A floating electrical plug sits on the inside of a battery unit's floor. Water under the floor must not get in between the two (IP55), yet the plug has to slide 1.5 mm each way to find its socket. Design the seal between them, which moves with the plug.

All positions count from the plug's middle.

- Plug flange: 50 x 164 mm with 6 mm corners, held 1 mm above the floor.
- Opening in the flange: 35 x 129 mm, corner radius 10.5 mm. Another seal sits in it.
- Screw collars on the flange: 10 mm in diameter, at (±15, ±72).
- Floor: flat, with a window of 30 x 124 mm and an 8 mm hole under each collar. Water can reach all of these from below.

The plug slides only when a unit is set down, and guide pins push it, so friction should be low. Temperatures are -5 to +45 °C. We use 250,000 a year.

A flat gap with an irregular outline suits a die-cut sheet. Closed-cell foam, 1.5 mm thick, is squeezed to 1 mm: 33%, enough to follow small errors of the flange and floor. Its adhesive side sticks to the plug. The other side has a slip film, so that the guide pins can push the plug across the floor.

- **Outside:** 50 x 164 mm, the same as the flange, for the widest land.
- **Opening:** 35.6 x 129.6 mm, 0.3 mm back from the flange's opening, so the foam stays out of the other seal's way. With the plug 1.5 mm aside, its edge is still 2.8 - 1.5 = 1.3 mm outside the floor's window.
- **Screw holes:** 11 mm, which is the 8 mm floor hole plus 1.5 mm of travel each way. The foam never slides over a hole's edge, and it clears the 10 mm collars. At least 4.5 mm of foam remains between each hole and the outside.

The model, in FreeCAD:

```python
"""Plug gasket. Stuck to the plug; its other face has a slip film, and slides on the floor with about 70 N."""

import FreeCAD as App
import Part
from FreeCAD import Vector

SIDES = (-1, 1)
GASKET_T = 1.5
TOWER_W = 26
TOWER_L = 120
TOWER_R = 6
PLUG_FLANGE_W, PLUG_FLANGE_L, PLUG_COLLAR_D = 50, 164, 10
FLOAT_SCREWS = [(x * 15, y * 72) for x in SIDES for y in SIDES]
SEAL_BACK = 4.5


def rounds(d, *spots):
    return [Part.makeCylinder(d / 2, GASKET_T, Vector(x, y, 0)) for x, y in spots]


def pads(w, h, r):
    pad = Part.makeBox(w, h, GASKET_T, Vector(-w / 2, -h / 2, 0))
    corners = [e for e in pad.Edges if e.BoundBox.ZLength > GASKET_T / 2]
    return pad.makeFillet(r, corners)


def connector_window(margin):
    return pads(TOWER_W + 2 * margin, TOWER_L + 2 * margin, TOWER_R + margin)


piece = pads(PLUG_FLANGE_W, PLUG_FLANGE_L, 6)
piece = piece.cut(connector_window(SEAL_BACK + 0.3))
for hole in rounds(PLUG_COLLAR_D + 1, *FLOAT_SCREWS):
    piece = piece.cut(hole)

result = piece
Part.show(result)
```
